Please design the cover that closes the top of a vacuum gate valve and carries its drive. x runs along the housing and y across it, from the centre.

Below:
- A copper gasket, 238 × 72 mm, needs even pressure from a flat face.
- The housing has M8 threads at x = -110, -45, 20, 77 and 110, y = ±27, for 22 kN each. Its 6 mm pins stand at x = -79 and 91, y = 27.
- The lever's bracket, with a foot of 22 × 16.4 mm, hangs at x = 75 and must sit square.

Above:
- A tube, 34.9 mm outside and 31.7 mm inside, stands at x = 40. The drive passes through it.
- A neck 26 mm high takes M5 screws at x = -1.5 and 81.5, y = ±10. The actuator on it covers the M8 screws at x = 20 and 77, which a key with a 20 mm arm must reach.

1e-10 mbar inside, 250 °C bake, 400 a year.

Even pressure on the gasket decides the thickness. Between screws 65 mm apart, half the width of a 17 mm plate bows only about 0.005 mm (wL⁴/384EI). At 10 mm it would be five times as much. The plate is 249 × 78 mm, so it covers the whole gasket, and is milled from 304.

The M8 heads are sunk 9.7 mm, which hides head and washer. Standing on top, they would leave 16.4 mm under the actuator, too little for the key's 20 mm arm.

The tube drops into a 35 mm bore and rests on a shoulder 3 mm thick. The 31.7 mm hole in the shoulder continues the tube's own bore, so the drive passes freely and the weld can be made from below. The M5 holes are blind, 10 mm deep, and leave at least 6 mm of metal towards the vacuum.

Underneath, a pocket 1 mm deep and 16.5 mm wide squares the bracket for welding. The gasket face is milled and lapped after that.

The part in CadQuery (millimetres):

```python
"""Bonnet."""

import cadquery as cq

BONNET_L = 249
BONNET_W = 78
BONNET_T = 17
BONNET_SINK_D = 15.5
BONNET_SINK = 9.7
SCREW_XS, DOWEL_XS, SCREW_Y = (-110, -45, 20, 77, 110), (-79, 91), 27
DRIVE_X = 40
FOOT_SCREWS = [(x, y) for x in (-41.5, 41.5) for y in (-10, 10)]
FOOT_HOLE = 10
TUBE_BORE = 31.725
TUBE_SEAT = 35
TUBE_SHOULDER = 3
PIVOT = (75, 521)
FORK_W = 16.4
BRACKET_SEAT = (31, FORK_W + 0.1, 4.2), 1
BONNET_SCREWS = [(x, y) for y in (-SCREW_Y, SCREW_Y) for x in SCREW_XS]

(seat_l, seat_w, seat_r), seat_depth = BRACKET_SEAT
bracket_seat = (
    cq.Workplane("XY", origin=(PIVOT[0], 0, -BONNET_T))
    .rect(seat_l, seat_w)
    .extrude(seat_depth)
    .edges("|Z")
    .fillet(seat_r)
)

bonnet = (
    cq.Workplane("XY")
    .box(BONNET_L, BONNET_W, BONNET_T, centered=(True, True, False))
    .translate((0, 0, -BONNET_T))
    .faces(">Z")
    .workplane(origin=(0, 0, 0))
    .pushPoints(BONNET_SCREWS)
    .cboreHole(9, BONNET_SINK_D, BONNET_SINK)
    .pushPoints([(x, SCREW_Y) for x in DOWEL_XS])
    .hole(6.2)
    .pushPoints([(DRIVE_X, 0)])
    .cboreHole(TUBE_BORE, TUBE_SEAT, BONNET_T - TUBE_SHOULDER)  # the tube's seam lies up in the bore
    .pushPoints([(DRIVE_X + x, y) for x, y in FOOT_SCREWS])  # M5, blind, on the air side
    .hole(5, FOOT_HOLE)
    .cut(bracket_seat)  # squares the bracket
)

result = bonnet
```
